One sleeve ties together everything that spins with the motor in a hollow-shaft robot joint: up to 3,800 rpm and 1.55 N m, with a 0.3 mm air gap to keep. Heights run forward from the rear face of its two bearings, each 27 mm outside and 4 wide, which lie inside it from 0 to 8. The magnet rotor has a 30 mm bore and lies from -1.6 to 9.4, with a recess 32.2 mm across and 1 deep in its front end. A ring magnet of the same bore sits right behind it, down to -2.8. A carrier bearing with a 25 mm bore fits on the sleeve from 9.4 to 13.4. The sun gear's spigot, 22.34 mm across, presses in from the front, from 13.8 down to 9.0. Behind the bearings a 26.4 mm encoder part turns inside the sleeve. Quantity: 1,000 a year.

The air gap depends on how true the rotor's seat is to the bearings, so both bores and that seat are turned in one chucking. Steel 42CrMo4 grows with the bearings and the sun as the motor warms, so their fits last. The seats for bearings and sun are then ground, with the sleeve clocked true on the rotor's seat.

The bearing bore is 26.99 mm, a light press, and ends at a lip. It runs on to the rear end and clears the encoder part by 0.3 mm. Between bearings and rotor the wall is 1.5 mm. The rotor's seat is 29.96 mm, which leaves room for adhesive, and a 31.8 mm collar in the rotor's recess stops it endways.

The sun presses into a 22.3 mm bore with 0.04 mm of interference. That swells the journal outside it by an estimated 0.02 mm. So I grind the journal to 24.97, and the carrier bearing still slides on afterwards.

The part in build123d (millimetres):

```python
"""Rotor hub. Heights here are 10 more than in the brief: the bearings' rear face is at z = 10."""

from math import dist
from build123d import *

BOND = 0.02
SEAT = 0.005  # a light press for the two bearings inside, on the radius
B6704 = (20, 27, 4)
B6705 = (25, 32, 4)
CARRIER_LOW_BEARING_Z = 19.4
ROTOR_BEARING_Z = 10
GEAR_Z = 23.8
SUN_SPIGOT_R = 11.15
JOURNAL_SWELL = 0.015  # taken off the radius of the rotor hub's journal, which the sun's press widens by 0.009
ROTOR_BORE_R = 15
ROTOR_STOP_Z = 18.4
HUB_END_Z, HUB_STOP_R, HUB_STOP_TOP_Z = 7.4, 15.9, 19.1


def chamfered(profile):
    points = []
    for before, corner, after in zip(profile[-1:] + profile[:-1], profile, profile[1:] + profile[:1]):
        if len(corner) == 2:
            points.append(corner)
            continue
        for other in (before, after):
            share = corner[2] / dist(corner[:2], other[:2])
            points.append(tuple(c + (o - c) * share for c, o in zip(corner[:2], other)))
    return points


def section(profile):
    with BuildSketch(Plane.XZ, mode=Mode.PRIVATE) as sketch:
        Polygon(*chamfered(profile)[::-1], align=None)
    return sketch.sketch


ROTOR_SEAT_Z = ROTOR_BEARING_Z + 2 * B6704[2]
JOURNAL_R = B6705[0] / 2 - JOURNAL_SWELL
ROTOR_HUB = [(JOURNAL_R, GEAR_Z, 0.3), (JOURNAL_R, CARRIER_LOW_BEARING_Z), (B6705[0] / 2 + 0.9, CARRIER_LOW_BEARING_Z), (B6705[0] / 2 + 0.9, HUB_STOP_TOP_Z),
             (HUB_STOP_R, HUB_STOP_TOP_Z), (HUB_STOP_R, ROTOR_STOP_Z), (ROTOR_BORE_R - BOND, ROTOR_STOP_Z), (ROTOR_BORE_R - BOND, HUB_END_Z, 0.2),
             (B6704[1] / 2 - SEAT, HUB_END_Z, 0.3), (B6704[1] / 2 - SEAT, ROTOR_SEAT_Z),
             (B6704[1] / 2 - 0.8, ROTOR_SEAT_Z), (B6704[1] / 2 - 0.8, ROTOR_SEAT_Z + 0.3), (SUN_SPIGOT_R, ROTOR_SEAT_Z + 0.3), (SUN_SPIGOT_R, GEAR_Z, 0.3)]

with BuildPart() as part:
    revolve(section(ROTOR_HUB), Axis.Z)

result = part.part
```
